Spray air at up to 7 bar is shut off by a small plunger, two per gun, 3,000 a year. A piston with a 4 mm stroke pulls it open and a spring behind the piston pushes it shut, with about 53 N for each plunger.

Positions are rearward from the seat's edge. The seat is a 90° cone in aluminium, 5 mm at the edge, narrowing to a 4 mm outlet. A 7 mm bore runs from 1 to 13 mm, and air enters it through the side between 1.7 and 5.7 mm. Beyond 13 mm is trigger air, also up to 7 bar, so the bore needs a seal: a 4.2 × 1.5 O-ring.

The piston's front is at 14 mm. It has a T-slot, 3.2 mm wide to 15.5 mm, then 6 mm wide to its floor at 17.2 mm. The piston won't be perfectly in line with the seat.

The nose is a matching 90° cone in acetal, soft enough to seal on the aluminium without lapping. Air on the ring between the 7 mm bore and 5 mm seat pushes it open with 13 N, so 40 N remains on 7.1 mm² of seat, seen along the axis, or 5.6 MPa.

Behind the nose the stem is 5.4 mm, so air from the side inlet can flow round it. The O-ring groove starts at 5.9 mm, just past the inlet, with a 4.4 mm root that squeezes the cord 13%. The 6.9 mm shank guides the valve.

A 2.9 mm neck and 5.6 mm head hook into the T-slot with 0.2 mm of end play and 0.3 to 0.4 mm sideways, so the cone centres itself. The neck is the weakest section: the closing push of 53 N on its 6.6 mm² is 8 MPa. All of it is turned from rod.

The model, in FreeCAD:

```python
"""Air valve."""

import FreeCAD as App
import Part
from FreeCAD import Vector

LIGHT_GLAND, GROOVE = 1.3, 2  # depth and width for a 1.5 cord; sliding rings are greased
T_X, T_FLOOR_X, T_NECK, T_HEAD = 75, 76.7, 3.2, 6
VALVE_D, VALVE_SEAT_X, VALVE_SEAT_D, VALVE_RING_X = 7, 59.5, 5, 65.4


def local(origin, *points):
    """A profile given in stations, moved to the piece's own origin."""
    return [(x - origin, d) for x, d in points]


def groove(x, width, d, root):
    return (x, d), (x, root), (x + width, root), (x + width, d)


def section(outside):
    """The half section between the profile and the axis."""
    points = [Vector(x, d / 2, 0) for x, d in outside]
    points += [Vector(points[-1].x, 0, 0), Vector(points[0].x, 0, 0), points[0]]
    return Part.Face(Part.makePolygon(points))


VALVE_OUT = local(VALVE_SEAT_X, (VALVE_SEAT_X - 0.8, VALVE_SEAT_D - 1.6), (VALVE_SEAT_X + 0.2, VALVE_SEAT_D + 0.4),
                  (VALVE_RING_X - 2, VALVE_SEAT_D + 0.4), (VALVE_RING_X - 1.2, VALVE_D - 0.1),
                  *groove(VALVE_RING_X, GROOVE, VALVE_D - 0.1, VALVE_D - 2 * LIGHT_GLAND), (T_X - 1.8, VALVE_D - 0.1), (T_X - 1.8, T_NECK - 0.3),
                  (T_X + 0.2, T_NECK - 0.3), (T_X + 0.2, T_HEAD - 0.4), (T_FLOOR_X, T_HEAD - 0.4))

valve = section(VALVE_OUT).revolve(Vector(0, 0, 0), Vector(1, 0, 0), 360)

result = valve
Part.show(result)
```
